The front of a crawler's X-ray generator rolls on two free wheels. This part joins the wheels to the two posts that carry the generator. The datum is the wheels' common axis, at mid-width.

- Wheel stubs bolt to vertical faces at ±97 mm. Each has a 10 mm pilot, a 44 mm flange and two M5 screws, 16.5 mm above and below the axis.
- Two stainless posts, 26.9 mm in diameter, stand upright at ±36 mm, 25 mm ahead of the axis, and are joined for good.
- The generator's end frame, 178 mm wide, moves up and down between the wheels, from 3 mm behind the axis to 7 mm ahead of it.
- A water sensor is screwed on in front: two M4, 28 mm apart, 25 mm below the axis.
- Each tyre brings 105 N up and up to 95 N inward, 55 mm below the axis.
- Wet pipes, 120 a year.

The end frame moves right through the line of the axle, so a straight beam is impossible. The beam is a channel: a web ahead of the posts, and two arms that reach back round the frame to the wheels.

It is 304 plate, 6 mm thick and 55 mm high, laser cut and bent twice. The arms are 194 mm apart outside, where the stubs sit, and 182 mm inside, which clears the frame by 2 mm on each side. The web's inner face lies 38.45 mm ahead of the axis. The posts touch it there and are welded along its height.

The load is small. At most 95 N × 55 mm = 5.2 N m twist an arm, about 8 MPa. The thickness instead gives the M5 threads 6 mm of metal, so no nuts are needed inside, where the frame passes. Pilot and screw holes are made through both arms in line, so the wheels share one axis. The arms' rear corners are rounded by 10 mm.

The model, in build123d:

```python
"""Axle beam."""

from build123d import *

X, Y, Z = Vector(1, 0, 0), Vector(0, 1, 0), Vector(0, 0, 1)
CUT = Mode.SUBTRACT
sensor_hole_gap = 28
sensor_drop = 11
pipe_d = 26.9
beam_half, beam_t, beam_r, beam_z, beam_tail, wheel_trail, stub_holes = 97, 6, 9, (-32, 23), 23, 25, 16.5
beam_web = wheel_trail + pipe_d / 2 + beam_t
nose_sensor_z = -14


def place(point, z=Z, x=None):
    return Location(Plane(origin=point, z_dir=z, x_dir=x))


def span(middle, length):
    return (middle - length / 2, middle + length / 2)


def rods(points, way, d, length, mode=Mode.ADD):
    with Locations(*[place(p, way) for p in points]):
        Cylinder(d / 2, length, align=(Align.CENTER, Align.CENTER, Align.MIN), mode=mode)


def holes(points, way, d, depth):
    rods(points, way, d, depth, CUT)


def profile(plane, corners):
    """A polygon; a third number rounds that corner."""
    with BuildSketch(plane) as sketch:
        Polygon(*[c[:2] for c in corners], align=None)
        for u, v, radius in (c for c in corners if len(c) > 2):
            fillet(sketch.vertices().sort_by_distance((u, v, 0))[0], radius)
    return sketch.sketch


def prism(way, corners, ends, mode=Mode.ADD):
    """A section in (y, z), (x, z) or (x, y), extruded along X, Y or Z."""
    plane = Plane.YZ.offset(min(ends)) if way == X else Plane.XZ.offset(-min(ends)) if way == Y else Plane.XY.offset(min(ends))
    extrude(profile(plane, corners), abs(ends[1] - ends[0]), dir=way, mode=mode)


def both(half):
    """The right half of a symmetric outline, from the bottom up, and its mirror image."""
    return half + [(-c[0], *c[1:]) for c in reversed(half)]


def folded(path, t, radius=None):
    """The section of a sheet that lies to the left of path, bent at that inner radius, or at one thickness."""
    points, inner = [Vector(*p) for p in path], radius or t
    normals = [Z.cross((b - a).normalized()) for a, b in zip(points, points[1:])]
    near, far = [], []
    for p, n, m in zip(points, normals[:1] + normals, normals + normals[-1:]):
        q, turn = p + (n + m) * (t / (1 + n.dot(m))), n.cross(m).Z
        radii = [(), ()] if abs(turn) < 1e-9 else [(inner + t,), (inner,)] if turn > 0 else [(inner,), (inner + t,)]
        near.append((p.X, p.Y, *radii[0]))
        far.append((q.X, q.Y, *radii[1]))
    return near + far[::-1]


with BuildPart() as beam:
    prism(Z, folded(both([(beam_half, -beam_tail), (beam_half, beam_web)]), beam_t, beam_r), beam_z)
    fillet(beam.edges().filter_by(Axis.X).group_by(Axis.Y)[0], 10)
    holes([(x, beam_web, nose_sensor_z - sensor_drop) for x in span(0, sensor_hole_gap)], -Y, 4, beam_t)
    holes([(-beam_half, 0, 0)], X, 10, 2 * beam_half)
    holes([(-beam_half, 0, z) for z in span(0, 2 * stub_holes)], X, 5, 2 * beam_half)

result = beam.part
```
